- Keeps four motor leads off a spinning hollow shaft inside a robot's elbow. It stands still.
- Positions run from its rear end, at 0.
- Rear holder: spigot 51.3 diameter, from 0 to 24, with an M4 thread on top at 9.
- Spinning pulley and shaft: smallest bore 55, from 134 to 215, up to 2,800 rpm.
- Front plastic nose: bore 54.1, from 252 to 278, with an M4 thread on top at 269. It grips the leads, and the forearm turns round it, so this tube must keep it from turning.
- A fixed cable tube of 34.9 runs through the middle.
- Leads: up to 7 diameter, coming from below between 24 and 134. They must lie beside the cable tube.
- It must be earthed through the holder.
- 200 a year.

Between the cable tube at 34.9 and the spinning bore at 55 there is 10 mm a side for a wall, the leads and running clearance. A drawn aluminium tube of 53.975 with a 1.2 wall fits: it leaves 0.5 to the shaft and 8.3 inside for leads of 7.

The tube is sawn to 278, so it ends flush in the front nose. Aluminium also earths it through the rear holder.

A window 70 × 40 is milled in the underside, from 52 to 122. The leads enter there and are covered 12 mm before the pulley begins. Its corners have a radius of 7, which suits a cutter but does not blunt the edges. The leads bear on the window's edges and on the front end's inner edge: left sharp, these could cut through to a live core. So they are rounded by 0.4, on the window both inside and out.

One 4.5 hole at each end, in the upper wall only, takes an M4 screw. The rear one, in the fixed holder, stops the tube from turning or creeping into the shaft. The front one goes in through the nose, and its tip keys the nose to the tube.

The model, in CadQuery:

```python
"""Sleeve. x runs along it to the front and z points up; its rear end, the brief's 0, lies at x = 134."""

import cadquery as cq

CLEARANCE = {3: 3.4, 4: 4.5, 5: 5.5, 6: 6.6, 8: 9, 10: 11, 12: 13.5, 14: 15.5}

SLEEVE_D = 53.975
SLEEVE_WALL = 1.2
SLEEVE_START = 134
SLEEVE_END = 412
SLEEVE_SCREW_INSET = 9
SLEEVE_BORE = SLEEVE_D - 2 * SLEEVE_WALL
WINDOW_START, WINDOW_END = 186, 256
EDGE_ROUND = 0.4  # on all edges that the leads bear on

# leads' window
window = (
    cq.Workplane("XY", origin=((WINDOW_START + WINDOW_END) / 2, 0, -15))
    .rect(WINDOW_END - WINDOW_START, 40)
    .extrude(-SLEEVE_D / 2)
    .edges("|Z")
    .fillet(7)
)

# screws
screws = (
    cq.Workplane("XY")
    .pushPoints([(SLEEVE_START + SLEEVE_SCREW_INSET, 0), (SLEEVE_END - SLEEVE_SCREW_INSET, 0)])
    .circle(CLEARANCE[4] / 2)
    .extrude(SLEEVE_D)
)

sleeve = (
    cq.Workplane("YZ")
    .workplane(offset=SLEEVE_START)
    .circle(SLEEVE_D / 2)
    .circle(SLEEVE_BORE / 2)
    .extrude(SLEEVE_END - SLEEVE_START)
    .cut(window)
    .cut(screws)
)

# the window's edges inside and out, without the short ones through the wall, and the front end's inner edge
window_edges = sleeve.edges().filter(lambda e: e.Center().z < -15 and e.Length() > 2 * SLEEVE_WALL).vals()
front_edge = sleeve.faces(">X").edges(cq.selectors.RadiusNthSelector(0)).vals()
result = sleeve.newObject(window_edges + front_edge).fillet(EDGE_ROUND)
```
